This cap closes the rear of a clamp's air cylinder. Datum: its inner face and the cylinder's axis.

- Tube: 57 mm outside, 50.8 mm bore, 52.2 mm at the mouth; it enters 1 mm and seals on a 53 x 1 mm O-ring.
- Four 1/4 inch tie rods on a 46.7 mm square, 3.2 kN each; their nuts seat 22 mm from the datum.
- Piston: stops 1 mm short of the datum on a rubber ring, 36 x 24 x 3 mm, glued in here. Its 20 mm hub then reaches 13 mm in.
- Air: G1/4 on three sides. The supply's fitting screws in at the far face and seals on it; taper plugs with sealant close the upper and near ports. The fourth side, the underside, is for a switch that looks at the hub 11 mm in, G1/4 between two 10-32 screws 30 mm apart; without a switch it is plugged too.

Outline: the front cap is 63.5 mm square. Proof pressure 9 bar; 2,000 a year.

A square block with pockets and drilled ports suits a casting. At 2,000 a year a gravity die pays where a pressure die would not, so the cap is A356, with 1.5 degrees of draft, then milled.

A ring groove 57.15 mm across and 1 mm deep centres the tube; the O-ring's groove in its floor is only 0.75 mm deep, which leaves 2.7 mm of metal over the port threads. The middle room, 24 mm across and 15 mm deep, clears the hub by 2 mm.

The rubber ring sits in a 2 mm recess and stands 1 mm proud. With the piston on it, air would reach only the 24 mm circle, under a quarter of the piston. A slot 4 mm wide runs under the ring and lets air reach the rest.

Three ports lie 6 mm off centre, each with a small tapped hole beside it. Only the supply port is spot faced, 20 mm across. The other two open on cast sides that lean 1.5 degrees: they suit a taper thread with sealant, not a fitting that seals on its face. Pockets 5 mm deep lighten the rear face; bosses keep metal round ports and nuts.

The model, in FreeCAD:

```python
"""Rear cap."""

import math
import FreeCAD as App
import Part
from FreeCAD import Vector

PORT_THREAD = (13.16, 1.337)  # G1/4, ISO 228; 1/4 NPT needs a taper tap
SWITCH_THREAD = (4.83, 0.794)  # 10-32 UNF
CAP, CAP_CORNER, CAP_DRAFT = 63.5, 6, 1.5
REAR_T = 22
TUBE_SEAT_D, TUBE_SEAT_INNER, TUBE_SEAT_DEEP, TUBE_SEAT_LEAD = 57.15, 50.7, 1, 0.3  # a ring groove in each cap centres the tube
RING_GROOVE_D, RING_GROOVE_DEEP = 55.1, 0.75  # shallow, to leave a wall over the port threads
TIE_SQUARE = 46.7
TIE_HOLE = 6.75
TIES = [(a * TIE_SQUARE / 2, b * TIE_SQUARE / 2) for a in (-1, 1) for b in (-1, 1)]
PORT_FROM_TUBE, PORT_OFFSET, PORT_MOUTH = 11, 6, 15
PORT_TAP, PORT_DRILL, PORT_DEEP, PASSAGE_D, PASSAGE_DEEP = 12.5, 11.8, 15, 6, 26
PLUGGED_SIDES = (180, 270)  # upper and near face, as angles about the cap's axis
SUPPLY_SIDE, SPOT_D, SPOT_DEEP = 90, 20, 1.8  # the open ports on the far face, spot faced to ISO 1179-1
SWITCH_OFFSET, SWITCH_MOUTH = -8, 7
SWITCH_TAP, SWITCH_DRILL, SWITCH_DEEP = 7, 4.05, 9  # blind screw holes for a valve or switch
PROBE_SIDE, PROBE_DEEP, PROBE_SCREWS = 0, 23, 30  # plugged port and screw pitch of an end-of-stroke switch, on the underside
LAND_D, POCKET_SQUARE, POCKET_DEEP, POCKET_CORNER, POCKET_DRAFT = 38, 56, 5, 2, 5
NUT_BOSS_R, PORT_BOSS_R, RIB_W = 8, 10, 4
AIR_ROOM_D, REAR_ROOM_DEEP = 24, 15
BUMPER_SEAT_D = 36.2
BUMPER_SEAT = 2
VENT_W, VENT_DEEP, VENT_REACH, VENT_ANGLE = 4, 3.5, 21, 45  # between the ports; leads air under the bumper to the whole face of the piston
X_AXIS, Y_AXIS, Z_AXIS = Vector(1, 0, 0), Vector(0, 1, 0), Vector(0, 0, 1)


def turned(section):
    """The solid of a half section [(radius, z), ...] about z."""
    points = [Vector(r, 0, z) for r, z in section]
    return Part.Face(Part.makePolygon(points + points[:1])).revolve(Vector(), Z_AXIS, 360)


def drilled(d, deep, thread=None, tapped=0, mouth=0, point=140):
    """What a drill, a tap or reamer, and a countersink take away, from z = 0 downward."""
    top = (thread[0] if thread else d) / 2
    section = [(0, 0)] + ([(mouth / 2, 0), (top, top - mouth / 2)] if mouth else [(top, 0)])
    if thread:
        section += [(top, -tapped)] + ([(d / 2, -tapped)] if tapped < deep else [])
    if tapped < deep:
        section += [(d / 2, -deep)]
    return turned(section + [(0, -deep - d / 2 / math.tan(math.radians(point / 2)))])


def cap_side(angle, z, offset):
    """A place on a cap's side, with its z pointing out."""
    turn = App.Placement(Vector(), App.Rotation(Z_AXIS, angle))
    return turn * App.Placement(Vector(CAP / 2, offset, z), App.Rotation(Y_AXIS, 90))


def rounded_square(side, corner, z):
    half = side / 2
    flat = half - corner
    middle = flat + corner * math.sqrt(0.5)
    edges = []
    for angle in (0, 90, 180, 270):
        turn = App.Rotation(Z_AXIS, angle)
        a, b, c, d = [turn.multVec(Vector(x, y, z)) for x, y in ((half, -flat), (half, flat), (middle, middle), (flat, half))]
        edges += [Part.LineSegment(a, b).toShape(), Part.Arc(b, c, d).toShape()]
    return Part.Wire(edges)


def cap_block(thickness):
    narrower = thickness * math.tan(math.radians(CAP_DRAFT))
    bottom = rounded_square(CAP, CAP_CORNER, 0)
    top = rounded_square(CAP - 2 * narrower, CAP_CORNER - narrower, thickness)
    return Part.makeLoft([bottom, top], True, True)


def tube_seat(tube_face, inward):
    """The ring groove that centres the tube, with the groove of its O-ring in the floor."""
    inner, outer, groove, floor = TUBE_SEAT_INNER / 2, TUBE_SEAT_D / 2, RING_GROOVE_D / 2, TUBE_SEAT_DEEP
    section = [(inner, 0), (outer + TUBE_SEAT_LEAD, 0), (outer, TUBE_SEAT_LEAD), (outer, floor), (groove, floor), (groove, floor + RING_GROOVE_DEEP), (inner, floor + RING_GROOVE_DEEP)]
    return turned([(r, tube_face + inward * z) for r, z in section])


def port_place(angle, z):
    """A port's mouth; that of the supply port lies on its spot face."""
    sunk = Vector(0, 0, -SPOT_DEEP if angle == SUPPLY_SIDE else 0)
    return cap_side(angle, z, 0 if angle == PROBE_SIDE else PORT_OFFSET) * App.Placement(sunk, App.Rotation())


def cap_cuts(thickness, tube_face):
    """What is machined alike in both caps: tie-rod holes, the tube's seat, air ports, switch port and their screw holes."""
    inward = 1 if tube_face == 0 else -1
    port_z = tube_face + inward * PORT_FROM_TUBE
    cuts = [tube_seat(tube_face, inward)]
    spot = Part.makeCylinder(SPOT_D / 2, SPOT_DEEP)
    cuts.append(spot.transformed(port_place(SUPPLY_SIDE, port_z).toMatrix()))
    for x, y in TIES:
        cuts.append(Part.makeCylinder(TIE_HOLE / 2, thickness, Vector(x, y, 0)))
    for angle in (*PLUGGED_SIDES, SUPPLY_SIDE):
        place = port_place(angle, port_z).toMatrix()
        cuts.append(drilled(PORT_DRILL, PORT_DEEP, PORT_THREAD, PORT_TAP, PORT_MOUTH).transformed(place))
        cuts.append(drilled(PASSAGE_D, PASSAGE_DEEP).transformed(place))
    probe = drilled(PORT_DRILL, PROBE_DEEP, PORT_THREAD, PORT_TAP, PORT_MOUTH)
    cuts.append(probe.transformed(port_place(PROBE_SIDE, port_z).toMatrix()))
    beside_ports = [cap_side(angle, port_z, SWITCH_OFFSET) for angle in (*PLUGGED_SIDES, SUPPLY_SIDE)]
    for place in beside_ports + [cap_side(PROBE_SIDE, port_z, s * PROBE_SCREWS / 2) for s in (-1, 1)]:
        cuts.append(drilled(SWITCH_DRILL, SWITCH_DEEP, SWITCH_THREAD, SWITCH_TAP, SWITCH_MOUTH).transformed(place.toMatrix()))
    return cuts[0].multiFuse(cuts[1:])


def arc_points(centre, radius, start, end):
    """Three points of an arc between two unit directions from its centre."""
    return [centre + start * radius, centre + (start + end).normalize() * radius, centre + end * radius]


def pocket_outline(inset, z):
    """The outline of the pocket on the +x side, drawn in by inset."""
    r = POCKET_CORNER - inset
    tie = Vector(TIE_SQUARE / 2, TIE_SQUARE / 2, 0)
    along, across = Vector(1, 1, 0).normalize(), Vector(1, -1, 0).normalize()

    # centres of the rounded corners: outer wall to nut boss, nut boss to rib, rib to land
    from_tie = NUT_BOSS_R + POCKET_CORNER
    from_rib = RIB_W / 2 + POCKET_CORNER
    wall_x = POCKET_SQUARE / 2 - POCKET_CORNER
    at_wall = Vector(wall_x, tie.y - math.sqrt(from_tie ** 2 - (wall_x - tie.x) ** 2), 0)
    at_boss = along * (tie.Length - math.sqrt(from_tie ** 2 - from_rib ** 2)) + across * from_rib
    at_land = along * math.sqrt((LAND_D / 2 + POCKET_CORNER) ** 2 - from_rib ** 2) + across * from_rib

    wall_to_tie = (tie - at_wall).normalize()
    boss_to_tie = (tie - at_boss).normalize()
    outward = Vector(at_land).normalize()
    upper = [
        arc_points(at_wall, r, X_AXIS, wall_to_tie),
        arc_points(tie, NUT_BOSS_R + inset, wall_to_tie * -1, boss_to_tie * -1),
        arc_points(at_boss, r, boss_to_tie, across * -1),
        [at_boss - across * r, at_land - across * r],
        arc_points(at_land, r, across * -1, outward * -1),
    ]
    lower = [[Vector(p.x, -p.y, 0) for p in reversed(points)] for points in reversed(upper)]
    land = arc_points(Vector(), LAND_D / 2 + inset, outward, Vector(outward.x, -outward.y, 0))
    wall = [lower[-1][-1], upper[0][0]]

    edges = []
    for points in upper + [land] + lower + [wall]:
        points = [p + Vector(0, 0, z) for p in points]
        curve = Part.Arc(*points) if len(points) == 3 else Part.LineSegment(*points)
        edges.append(curve.toShape())
    return Part.Wire(edges)


def rear_pockets():
    """Four cast pockets round the middle of the rear face."""
    floor = REAR_T - POCKET_DEEP
    inset = POCKET_DEEP * math.tan(math.radians(POCKET_DRAFT))
    pocket = Part.makeLoft([pocket_outline(inset, floor), pocket_outline(0, REAR_T)], True, True)
    pocket = pocket.makeFillet(1, [e for e in pocket.Edges if abs(e.CenterOfMass.z - floor) < 0.01])
    pockets = pocket.multiFuse([pocket.rotated(Vector(), Z_AXIS, angle) for angle in (90, 180, 270)])
    boss = Part.makeCylinder(PORT_BOSS_R, PORT_DEEP + 4, Vector(0, 0, -PORT_DEEP - 4))
    for angle in (*PLUGGED_SIDES, SUPPLY_SIDE, PROBE_SIDE):
        pockets = pockets.cut(boss.transformed(port_place(angle, PORT_FROM_TUBE).toMatrix()))
    return pockets


cap = cap_block(REAR_T)
cap = cap.cut(rear_pockets())
cap = cap.cut(cap_cuts(REAR_T, 0))
cap = cap.cut(Part.makeCylinder(BUMPER_SEAT_D / 2, BUMPER_SEAT))
cap = cap.cut(Part.makeCylinder(AIR_ROOM_D / 2, REAR_ROOM_DEEP))

# the vent starts in the air room and has a round outer end
vent_sides = Part.makePolygon([
    Vector(VENT_REACH, VENT_W / 2, 0),
    Vector(0, VENT_W / 2, 0),
    Vector(0, -VENT_W / 2, 0),
    Vector(VENT_REACH, -VENT_W / 2, 0),
])
vent_end = Part.Arc(
    Vector(VENT_REACH, -VENT_W / 2, 0),
    Vector(VENT_REACH + VENT_W / 2, 0, 0),
    Vector(VENT_REACH, VENT_W / 2, 0),
).toShape()
vent = Part.Face(Part.Wire(vent_sides.Edges + [vent_end])).extrude(Vector(0, 0, VENT_DEEP))
cap = cap.cut(vent.rotated(Vector(), Z_AXIS, VENT_ANGLE))

result = cap.removeSplitter()
Part.show(result)
```
